Three small joints of a robot arm each have a motor in a round can, and this part closes the can's rear end. It holds the rear bearing of the rotor, 16 mm outside, 5 mm wide, on an 8 mm shaft that turns at up to 1,500 rpm, and it carries a 38 mm brake of 60 g and 0.12 Nm. The can is 39 mm inside and 43 mm outside. It has countersunk holes for M2 × 8 screws at 100°, 220° and 340°, 3 mm from its end. All angles run anticlockwise, as seen from inside the can, looking at this part's inner face. The brake covers the end and is held by two M3 screws on a 31 mm circle, at 135° and 315°, which reach 5 mm past its foot. Between the stator's windings and the brake there are 7 mm. Three are needed a year.

Bearing and can must share one axis, or the rotor rubs in its stator. I therefore turn outside diameter and bearing seat together, from 6061-T6. The disc measures 38.94 mm, which gives 0.06 mm of play in the can.

It is 6 mm thick and stays 1 mm off the windings. The bearing seat is 5 mm deep from the inner face, with a light press. The last 1 mm is a lip with a 13 mm opening. It stops the outer ring and touches neither the inner ring nor the shaft.

As the brake covers the whole outer face, the disc is fastened from the side, by three M2 threads at mid-thickness. They are drilled about 8 mm deep and end more than 3 mm from the bearing seat. The brake's two M3 threads go right through the disc. The nearest side screw lies 25° away from one, so they miss each other.

The model, in build123d:

```python
"""Wrist shield. Its outer face, level with the can's end, is z = 0; z runs into the can."""

import math
from dataclasses import dataclass
from build123d import *

PITCH = {2: 0.4, 2.5: 0.45, 3: 0.5, 4: 0.7, 5: 0.8, 6: 1, 8: 1.25}
BEARINGS = {"6002": (15, 32, 9), "6005": (25, 47, 12), "684": (4, 9, 4), "688": (8, 16, 5), "6800": (10, 19, 5), "6802": (15, 24, 5),
            "698": (8, 19, 6), "6801": (12, 21, 5), "6804": (20, 32, 7), "3804": (20, 32, 10), "6808": (40, 52, 7),
            "6812": (60, 78, 10), "32004": (20, 42, 15)}
E_CLIPS = {8: (7, 14, 0.9), 10: (9, 18.5, 1.1), 15: (12, 23, 1.3)}  # DIN 6799 by shaft: groove, outside, thickness
SLIP = 0.06
TIGHT = 0.012


@dataclass(frozen=True)
class Actuator:
    """An arm joint: flat strain wave reducer, frameless motor, brake and encoder. Depths run back from the output face"""
    size: int
    ratio: int
    d: float
    length: float
    pcd: float
    bolt: float
    bolts: int
    output_d: float
    output_pcd: float
    output_bolt: float
    pilot: float
    spline: tuple  # diameter, width
    flange: float
    can_d: float
    stator: tuple  # outside, bore, length
    bearing: str
    brake: tuple  # diameter, length
    cap_d: float
    overall: float  # to the top of the cap
    plug: str  # on the stator's leads

    @property
    def shaft(self):
        return BEARINGS[self.bearing][0]

    @property
    def clip(self):
        return E_CLIPS[self.shaft]

    @property
    def can_hole(self):
        return self.can_d + 0.6

    @property
    def bolt_seat(self):
        return self.bolt + 2

    @property
    def mount(self):
        return self.length + self.flange

    @property
    def stator_at(self):
        return self.length + BEARINGS[self.bearing][2] + 0.5

    @property
    def shield_at(self):
        return self.stator_at + self.stator[2] + 1

    @property
    def lead_at(self):
        return self.shield_at - (END_TURNS + 1) / 2

    @property
    def can_end(self):
        return self.shield_at + SHIELD_T

    @property
    def encoder_at(self):
        return self.can_end + self.brake[1]


SHIELD_T = 6
END_TURNS = 3
CAN_SCREW = (2, 8)
WRIST = Actuator(14, 100, 55, 25, 49, 3, 6, 31, 25, 3, 14, (35, 5), 4, 43, (38, 23, 16), "688", (38, 11), 43, 72.5, "DF11 2x4")
X = Vector(1, 0, 0)
Z = Vector(0, 0, 1)
CENTRE = [(0, 0)]
UNDER = (Align.CENTER, Align.CENTER, Align.MAX)


def polar(r, degrees):
    return r * math.cos(math.radians(degrees)), r * math.sin(math.radians(degrees))


def circle_of(pcd, count, start=0, centre=(0, 0)):
    points = [polar(pcd / 2, start + 360 * k / count) for k in range(count)]
    return [(centre[0] + x, centre[1] + y) for x, y in points]


def facing(way, x=0, y=0, z=0, across=None):
    """The plane through a point that looks along way; an upright one has its y upward."""
    way = Vector(way)
    if across is None:
        across = X if abs(way.Z) > 0.99 else Z.cross(way)
    return Plane((x, y, z), x_dir=across, z_dir=way)


def radial(r, degrees, z):
    return facing(polar(1, degrees), *polar(r, degrees), z)


def spots(plane, points, flip=False):
    """Places on a plane, looking out of it, or into it if flipped."""
    return [plane.location * Pos(*point) * Rot(180 * flip, 0, 0) for point in points]


def drill(plane, points, d, depth, flip=False):
    with Locations(*spots(plane, points, flip)):
        Cylinder(d / 2, depth, align=UNDER, mode=Mode.SUBTRACT)


def tap(plane, points, m, depth, flip=False):
    """Blind threads, drilled three pitches deeper."""
    drill(plane, points, m, depth, flip)
    drill(plane, points, m - PITCH[m], depth + 3 * PITCH[m], flip)


def outline(points):
    with BuildSketch() as sketch:
        with BuildLine():
            Polyline(*points, close=True)
        make_face()
    face = sketch.face()
    return face if face.normal_at().Z > 0 else -face


def half_section(start, outside, inside=0, edge=0.5):
    """Half the section of a turned piece from z = start up: steps are (diameter, up to z); inside may be one bore. Edges are chamfered."""
    def side(steps):
        levels = [start] + [z for _, z in steps]
        return [(d / 2, z) for k, (d, _) in enumerate(steps) for z in levels[k:k + 2]]

    inside = inside if isinstance(inside, list) else [(inside, outside[-1][1])]
    corners, points = [Vector(p) for p in side(outside) + side(inside)[::-1]], []
    for before, here, after in zip(corners[-1:] + corners, corners, corners[1:] + corners[:1]):
        come, go = here - before, after - here
        size = min(edge, round(0.3 * min(come.length, go.length), 1))
        convex = come.cross(go).Z > 0 and here.X > 0 and size > 0
        points += [here - come.normalized() * size, here + go.normalized() * size] if convex else [here]
    return Plane.XZ * outline(points)


def bearing_seat(number):
    """Diameter and depth."""
    _, outside, width = BEARINGS[number]
    return outside - TIGHT, width


def brake_holes(unit):
    return circle_of(unit.brake[0] - 7, 2, 45)


SHIELD_SCREWS = (100, 220, 340)
unit = WRIST

d, (seat, width) = unit.stator[0] + 1 - SLIP, bearing_seat(unit.bearing)
with BuildPart() as part:
    revolve(half_section(0, [(d, SHIELD_T)], [(seat - 3, SHIELD_T - width), (seat, SHIELD_T)], 0.3), Axis.Z)
    drill(facing(-Z), brake_holes(unit), 3, SHIELD_T)
    for angle in SHIELD_SCREWS:
        tap(radial(d / 2, angle, SHIELD_T / 2), CENTRE, CAN_SCREW[0], CAN_SCREW[1] - 1)

result = part.part
```
